In a robot's elbow, a belt pulley outside the joint has to turn the far end of a reducer's hollow input, at up to 6000 rpm and 3.8 N m. Count from the input's outer end: its 29 mm bore runs 55.5 mm inward, a keyed hub with a 14 mm bore sits from 41.5 to 59.5 mm inward, and the belt's middle runs 25.5 mm outward on a keyed pulley 13 mm wide with a 14 mm bore. A cover lies 34 mm outward, the belt can pull sideways with 300 N, and the shaft must draw out toward the pulley; the yearly number is 400.

The shaft has no bearings of its own; it rides in the reducer's input. The hub holds it at the far end. Near the mouth I leave a collar of 28.96 mm, 10 mm long, which fits the 29 mm bore. The pulley then overhangs that collar by only 28 mm. The bending there is 300 × 28 = 8400 N mm, about 15 MPa in the 18 mm shaft.

Both ends are 14 mm with a shoulder for pulley and hub, and have keyways for standard 5 mm keys. The pulley's keyway runs out at the end of the shaft. The inner end stops 0.5 mm short of the hub's face and has an M5 thread, so a washer clamps the hub and not the shaft.

Nothing is thicker than the collar, so the shaft draws out through the bore. I turn it from C45 in a length of 91.5 mm and mill the keyways.

CAD program (build123d, mm):

```python
"""J3 shaft, the elbow's. It lies along y: inward is +Y, and the input's outer end is at y = -52.5."""

import math
from typing import NamedTuple
from build123d import *

LEAD = 0.5  # lead-in chamfer
BREAK = 0.3  # chamfer on turned edges
PLAY = 0.04  # off the diameter of a spigot
PLATE = 3
PITCH = {3: 0.5, 4: 0.7, 5: 0.8, 6: 1, 8: 1.25, 9: 0.75, 10: 1.5, 12: 1, 22: 1.5, 36: 1.5}
CLEAR = {3: 3.4, 4: 4.5, 5: 5.5, 6: 6.6, 8: 9, 10: 11}
HERE = Location()
CENTRE = ((0, 0),)


def spot(axis, a, b, h):
    """The point h along an axis and (a, b) across it."""
    return Vector({"X": (h, a, b), "Y": (a, h, b), "Z": (a, b, h)}[axis[-1]])


def sign(side):
    return -1 if side[0] == "-" else 1


def facing(side, level, at=(0, 0), turn=0):
    """A place whose z looks toward a side, such as "-Y"."""
    return Plane(spot(side, *at, level), spot(side, 1, 0, 0), spot(side, 0, 0, sign(side))).location * Rot(0, 0, turn)


def ring(diameter, count, start=0, at=(0, 0)):
    angles = [math.radians(start + 360 * k / count) for k in range(count)]
    return tuple((at[0] + diameter / 2 * math.cos(a), at[1] + diameter / 2 * math.sin(a)) for a in angles)


def oblong(a0, a1, b0, b1, radius=0):
    return (a0, b0, radius), (a1, b0, radius), (a1, b1, radius), (a0, b1, radius)


def slot(at, width, a=0, b=0):
    """A round-ended slot that lets a screw move by a or b to each side."""
    return oblong(at[0] - a - width / 2, at[0] + a + width / 2, at[1] - b - width / 2, at[1] + b + width / 2, width / 2)


def arcs(corners, inset=0):
    """For each corner (a, b, radius) of a closed outline that is moved inward by inset: its point, or three points of its arc."""
    points = [complex(*c[:2]) for c in corners]
    hand = math.copysign(1, sum((p.conjugate() * q).imag for p, q in zip(points, points[1:] + points[:1])))
    found = []
    for corner, before, point, after in zip(corners, points[-1:] + points, points, points[1:] + points[:1]):
        come, go = (point - before) / abs(point - before), (after - point) / abs(after - point)
        bend = math.atan2((go / come).imag, (go / come).real)
        inward = 1j * hand * (come + go) / abs(come + go)
        point += inward * inset / math.cos(bend / 2)
        if len(corner) > 2 and corner[2]:
            convex = math.copysign(1, bend * hand)
            radius = max(corner[2] - convex * inset, 0.2)
            leg = radius * abs(math.tan(bend / 2))
            found.append([point - come * leg, point + inward * convex * radius * (1 / math.cos(bend / 2) - 1), point + go * leg])
        else:
            found.append([point])
    return [[(p.real, p.imag) for p in corner] for corner in found]


def closed(corners):
    edges = []
    for corner, following in zip(corners, corners[1:] + corners[:1]):
        if len(corner) == 3:
            edges.append(Edge.make_three_point_arc(*corner))
        if (following[0] - corner[-1]).length > 1e-6:
            edges.append(Edge.make_line(corner[-1], following[0]))
    return Wire(edges)


def outline(axis, corners, level, inset=0):
    return closed([[spot(axis, *p, level) for p in corner] for corner in arcs(corners, inset)])


def turn(axis, profile, at=(0, 0), mode=Mode.ADD):
    """Revolves a profile of (diameter, level, corner radius)."""
    half = arcs([(p[0] / 2, *p[1:]) for p in profile])
    face = Face(closed([[spot(axis, at[0], at[1] - r, h) for r, h in corner] for corner in half]))
    revolve(face, Axis(spot(axis, *at, 0), spot(axis, 0, 0, 1)), mode=mode)


def broken(profile, size=BREAK):
    """A turned profile with a chamfer on each square outside corner."""
    points = [complex(p[0] / 2, p[1]) for p in profile]
    hand = math.copysign(1, sum((p.conjugate() * q).imag for p, q in zip(points, points[1:] + points[:1])))
    found = []
    for corner, before, point, after in zip(profile, points[-1:] + points, points, points[1:] + points[:1]):
        come, go = point - before, after - point
        square = hand * (go / come).imag > 0.99 * abs(go / come)
        if square and corner[0] and len(corner) == 2 and min(abs(come), abs(go)) > 2.5 * size:
            found += [(2 * p.real, p.imag) for p in (point - come / abs(come) * size, point + go / abs(go) * size)]
        else:
            found.append(corner)
    return tuple(found)


class Holes(NamedTuple):
    """Round cuts that open toward a side. kind: drill, tap, ream, flat (counterbore), bore (milled) or seat (a fit, with lead-in)."""
    side: str
    level: float
    spots: tuple
    d: float
    depth: float
    kind: str = "drill"
    frame: Location = HERE

    def solids(self):
        r, deep = self.d / 2, -self.depth
        profile = [(0, 0), (r + LEAD, 0), (r, -LEAD)] if self.kind == "seat" else [(0, 0), (r, 0)]
        profile.append((r, deep))
        if self.kind == "tap":
            r, deep = r - PITCH[self.d] / 2, deep - 2 * PITCH[self.d]
            profile += [(r, -self.depth), (r, deep)]
        profile.append((0, deep - r * math.tan(math.radians(20)) * (self.kind in ("tap", "drill"))))
        cutter = Solid.revolve(Face(outline("Y", profile, 0)), 360, Axis.Z)
        return [cutter.moved(self.frame * facing(self.side, self.level, p)) for p in self.spots]


class Pocket(NamedTuple):
    """A flat-bottomed cut with an outline, from a level down to its depth."""
    side: str
    level: float
    corners: tuple
    depth: float
    frame: Location = HERE

    def solids(self):
        face = Face(outline(self.side, self.corners, self.level))
        return [Solid.extrude(face, spot(self.side, 0, 0, -sign(self.side) * self.depth)).moved(self.frame)]


class Bolts(NamedTuple):
    """A pattern of screws through a joint face, heads toward a side; grip is what lies between head and face."""
    side: str
    face: float
    spots: tuple
    size: int
    length: int
    grip: float
    head: str = "Screw"
    frame: Location = HERE

    @property
    def under(self):
        return self.face + sign(self.side) * self.grip

    @property
    def tapped(self):
        return Holes(self.side, self.face, self.spots, self.size, math.ceil(self.length - self.grip + 1.5 * PITCH[self.size]), "tap", self.frame)

    @property
    def clear(self):
        return Holes(self.side, self.under, self.spots, CLEAR[self.size], self.grip + LEAD, "drill", self.frame)

    @property
    def places(self):
        return [self.frame * facing(self.side, self.under, p) for p in self.spots]

    def sunk(self, diameter, depth):
        return Holes(self.side, self.under + sign(self.side) * depth, self.spots, diameter, depth, "flat", self.frame)


def machine(*features):
    """Cuts the faces and bores one by one, then all the small holes."""
    small = [f for f in features if getattr(f, "kind", "") in ("drill", "tap")]
    for feature in features:
        if feature not in small:
            add(feature.solids(), mode=Mode.SUBTRACT)
    if small:
        add([cutter for feature in small for cutter in feature.solids()], mode=Mode.SUBTRACT)


class Hollow(NamedTuple):
    """Catalogue sizes of a hollow strain wave unit; levels count from the seat of its flange."""
    flange: float
    flange_thick: float
    circle: float
    screw: int
    body: float
    depth: float
    out_level: float
    in_level: float
    bore: float
    shaft: float
    output: float
    out_circle: float
    input: float
    in_circle: float
    in_screw: int
    screws: int = 12

    @property
    def out_threads(self):
        return Holes("+Z", self.out_level, ring(self.out_circle, 12), self.screw, 1.5 * self.screw, "flat")

    @property
    def in_threads(self):
        return Holes("-Z", self.in_level, ring(self.in_circle, 6), self.in_screw, 4.5, "flat")


class Key(NamedTuple):
    """A DIN 6885 parallel key; seat and way are the floors of its grooves in shaft and hub, from the axis."""
    width: float
    length: float
    seat: float
    way: float

    @property
    def top(self):
        return self.seat + self.width

    def at(self, level):
        return Plane((self.seat, 0, level), (0, 0, 1), (1, 0, 0)).location

    def in_shaft(self, level):
        return Pocket("+X", self.top, slot((0, level), self.width, b=(self.length - self.width) / 2), self.width)

    def in_hub(self, start, end):
        return Pocket("+Z", end, oblong(0, self.way, -self.width / 2, self.width / 2), end - start)


UNIT_25 = Hollow(115, 9, 102, 4, 90, 27.5, 21, -33.5, 29, 35, 76, 57, 42, 35.5, 3)
LARGE_KEY = Key(5, 12, 4, 9.3)
END_PLAY = 0.5
J3_OUTPUT = -51.5
J3_BELT_Y = -78
J3_SEAT = J3_OUTPUT + UNIT_25.out_level
J3_INPUT = J3_SEAT - UNIT_25.in_level
J3_HUB_BOLTS = Bolts("+Y", J3_INPUT, ring(UNIT_25.in_circle, 6), 3, 8, 4)
J3_SHAFT, J3_HUB_START, J3_SHAFT_END = 14, J3_INPUT - 14, J3_HUB_BOLTS.under - END_PLAY
J3_SHAFT_PROFILE = broken(((0, -85), (J3_SHAFT - PLAY, -85), (J3_SHAFT - PLAY, -71.5), (18, -71.5), (18, -50), (UNIT_25.bore - PLAY, -50), (UNIT_25.bore - PLAY, -40),
                           (18, -40), (18, J3_HUB_START), (J3_SHAFT - PLAY, J3_HUB_START), (J3_SHAFT - PLAY, J3_SHAFT_END), (0, J3_SHAFT_END)))
J3_END_BOLT = Bolts("+Y", J3_SHAFT_END, CENTRE, 5, 12, END_PLAY + PLATE, "Button screw")
J3_KEY_Y = J3_SHAFT_END - 9
J3_SHAFT_CUTS = {"hub keyway": LARGE_KEY.in_shaft(J3_KEY_Y)._replace(frame=facing("+Y", 0)),
                 "pulley keyway": LARGE_KEY._replace(length=LARGE_KEY.length + 4).in_shaft(J3_BELT_Y - 2)._replace(frame=facing("+Y", 0)), "end thread": J3_END_BOLT.tapped}


def turned(axis, profile, *cuts, at=(0, 0)):
    with BuildPart() as piece:
        turn(axis, profile, at)
        machine(*cuts)
    return piece.part


result = turned('Y', J3_SHAFT_PROFILE, *J3_SHAFT_CUTS.values())
```
